Each ABS side cover on our forklift is held at three points, and I need the piece that bridges the gap there. The steel frame side's outer face and the cover's inner face are parallel and 153.3 apart. An M8 × 30 button screw comes from inside, through the 12 thick frame side, and stands 18 into your piece. Nothing may show on the cover's outside, which is only 2.7 thick. The joint carries a share of the cover's weight, vibration, and now and then a boot against the cover. Summer heat and rain. Six to a truck, so 900 a year.

With no screw allowed through the cover, the piece has to be glued to it. ABS on ABS bonds well with solvent adhesive and expands with the cover, so I use ABS rod.

The rod is 30 in diameter and sawn to 153.3, which just fills the gap: the screw then clamps it to the frame without pulling the cover in. Its end gives 707 mm² of glue face, and that spreads a knock over the thin sheet.

The other end has an M8 hole 26 deep. The screw fills 18 of it, more than two diameters, which plastic thread needs, and 8 remain for the tap's run-out. A moulded boss would need thin walls and ribs instead of a solid section, and a tool for only 900 a year.

The part in CadQuery (millimetres):

```python
"""Cover boss."""

import cadquery as cq

SIDE_Y = 392
SIDE_T = 12
COVER_Y = 560
COVER_T = 2.7

BOSS_L = COVER_Y - COVER_T - SIDE_Y - SIDE_T

result = (
    cq.Workplane("XY")
    .circle(30 / 2)
    .extrude(BOSS_L)
    .cut(cq.Workplane("XY").circle(8 / 2).extrude(26))
)
```
